An upright gearbox drives a robot track through a pinion on its output shaft, which hangs through the carriage's deck to a rack at the side. Design the plate between gearbox and deck so that the pinion can be moved toward the rack to set the mesh, by 3 mm either way. Measured from the shaft, the gearbox has an 80 mm spigot, four M8 threads on a 100 mm circle and a body of 120 mm. The motor's flange above is 130 mm square. The deck has M10 threads at 100 mm before and behind the shaft, each row at −50, 0 and 50 mm across, and a flat pad that reaches at least 88 mm to each side and 138 mm to each end. A jack screw pushes on the plate's inner edge, 10 mm above the pad. The rack pushes back with up to 3.9 kN along the track. Make 120 a year.

The face that the gearbox sits on has to lie parallel to the plate's underside, and the bore square to it, or the pinion runs skewed on the rack. So the underside of a laser-cut S235 blank, 25 mm thick, is milled first, with the counterbores. The plate is then turned over onto it, and rims, face, bore and slots are milled in one set-up. Blackening adds no thickness worth counting to the fits.

The plate is 150 × 250 mm and 15 mm thick under the gearbox, with a 5 mm rim along each long edge. The bore is 80 mm H7 with a small lead-in. The gearbox's M8 screws come from below, in counterbores 9 mm deep, so their heads clear the deck.

Six slots, 11 mm wide, give the M10 screws ±3 mm toward the rack. They lie 100 mm from the shaft, well outside the motor's flange, so a key goes straight down to them with the motor on. Friction holds the thrust: at 20 kN a screw and a coefficient of 0.12, 6 × 20 × 0.12 = 14 kN against 3.9 kN.

The part in build123d (millimetres):

```python
"""Gearbox plate."""

import math
from build123d import *

SPIGOT_D = 80
GEARBOX_PCD = 100
MOUNT_W, MOUNT_L, MOUNT_T, MOUNT_RIM, MOUNT_RIM_W = 150, 250, 15, 5, 10
MOUNT_SLOTS = [(x, y) for y in (-100, 100) for x in (-50, 0, 50)]
MOUNT_ADJUST = 6
CLEARANCE = {4: 4.5, 5: 5.5, 6: 6.6, 8: 9, 10: 11, 12: 13.5, 16: 17.5}
COUNTERBORE = {8: (15, 9), 10: (18, 11)}
DOWN = (0, 0, -1)
ON = (Align.CENTER, Align.CENTER, Align.MIN)
GEARBOX_HOLES = [(GEARBOX_PCD / 2 * math.cos(a), GEARBOX_PCD / 2 * math.sin(a)) for a in (math.radians(45 + 90 * i) for i in range(4))]


def facing(points, way):
    """A place at each point, its z along way."""
    return [Location(Plane(point, z_dir=way)) for point in points]


def mount_outline():
    with BuildSketch() as outline:
        RectangleRounded(MOUNT_W, MOUNT_L, 4)
    return outline.sketch


with BuildPart() as plate:
    extrude(mount_outline(), amount=MOUNT_T + MOUNT_RIM)
    with Locations((0, 0, MOUNT_T)):
        Box(MOUNT_W - 2 * MOUNT_RIM_W, MOUNT_L, MOUNT_RIM, align=ON, mode=Mode.SUBTRACT)
    with Locations((0, 0, MOUNT_T)):  # H7 for the gearbox's spigot, with a lead-in
        CounterSinkHole(SPIGOT_D / 2, SPIGOT_D / 2 + 0.5, counter_sink_angle=90)
    with Locations(*facing([(x, y, 0) for x, y in GEARBOX_HOLES], DOWN)):
        CounterBoreHole(CLEARANCE[8] / 2, COUNTERBORE[8][0] / 2, COUNTERBORE[8][1])
    with BuildSketch():
        with Locations(*MOUNT_SLOTS):
            SlotCenterToCenter(MOUNT_ADJUST, CLEARANCE[10])
    extrude(amount=MOUNT_T, mode=Mode.SUBTRACT)

result = plate.part
```
